- Links a pneumatic cylinder to the sliding jaw of a carton gripper.
- Cylinder end: a 12 mm piston rod with an M10 × 1.25 stud, 19 mm long.
- Jaw end: an aluminium wall 6 mm thick with an 11 mm hole, reached from its far side.
- From the piston rod's shoulder to the jaw's near face: 203 mm.
- Force: about 690 N pulling when the jaw clamps and 750 N pushing when it opens, up to 350 times an hour.
- The tallest cartons' tops pass about 90 mm below the axis.
- It travels with the gripper, so its weight counts against payload.
- Two a gripper, 1,200 a year.

Plain round bar does this: 6061-T6, 20 mm across, sawn to 203 mm and tapped at both ends. Nothing has to be turned.

The threads set the diameter. An M10 thread leaves 5 mm of wall in a 20 mm bar, and the end face is wide enough to seat on the jaw round its 11 mm hole. Beside a thread, 690 N gives only about 3 MPa, so aluminium is ample and saves about two thirds of steel's weight.

One end has M10 × 1.25 for the piston rod's stud, the other a standard M10 for a screw through the jaw. Both are threaded 24 mm deep: the 19 mm stud goes in fully and its shoulder seats, and an M10 × 25 screw through the 6 mm wall gets 19 mm of thread. The bar is deburred and left bare.

The part in CadQuery (millimetres):

```python
"""Push rod."""

import cadquery as cq

PITCH = {3: 0.5, 4: 0.7, 5: 0.8, 6: 1, 8: 1.25, 10: 1.5, 12: 1.75, 16: 2, 24: 3}
ADAPTER = (310, 300, 15)
BEAM = (30, 50, 3, 780)
PROFILE = 30
CROSS_TOP = -ADAPTER[2] - BEAM[1]
JAW_TOP = CROSS_TOP - 2 * PROFILE
JAW_SHEET = 6
JAW_BOTTOM = -430
FIXED_JAW = [(222, JAW_TOP - JAW_SHEET / 2), (117, JAW_TOP - JAW_SHEET / 2), (117, -206), (157, -260), (157, JAW_BOTTOM)]  # the sheet's middle line; in one length
MOVING_JAW = [(-360, JAW_TOP - JAW_SHEET / 2), (-293, JAW_TOP - JAW_SHEET / 2), (-293, -194), (-269, -272), (-269, JAW_BOTTOM)]
CLAMP_STROKE = 200
CLAMP_FACE = FIXED_JAW[1][0] + JAW_SHEET / 2
CLAMP_ROD_END = CLAMP_FACE - CLAMP_STROKE - 7
PUSH_ROD = (20, CLAMP_ROD_END - MOVING_JAW[1][0] - JAW_SHEET / 2)


def tap_drill(d, pitch):
    return round(d - pitch + 0.001, 1)


STUD_PITCH = 1.25
THREAD = (10, 24)  # diameter, depth

result = (
    cq.Workplane("XY")
    .circle(PUSH_ROD[0] / 2)
    .extrude(PUSH_ROD[1])
    # jaw screw
    .faces("<Z")
    .workplane(origin=(0, 0, 0))
    .hole(tap_drill(THREAD[0], PITCH[THREAD[0]]), THREAD[1] + 3 * PITCH[THREAD[0]])
    .faces("<Z")
    .workplane(origin=(0, 0, 0))
    .hole(*THREAD)
    # stud
    .faces(">Z")
    .workplane(origin=(0, 0, 0))
    .hole(tap_drill(THREAD[0], STUD_PITCH), THREAD[1] + 3 * STUD_PITCH)
    .faces(">Z")
    .workplane(origin=(0, 0, 0))
    .hole(*THREAD)
)
```
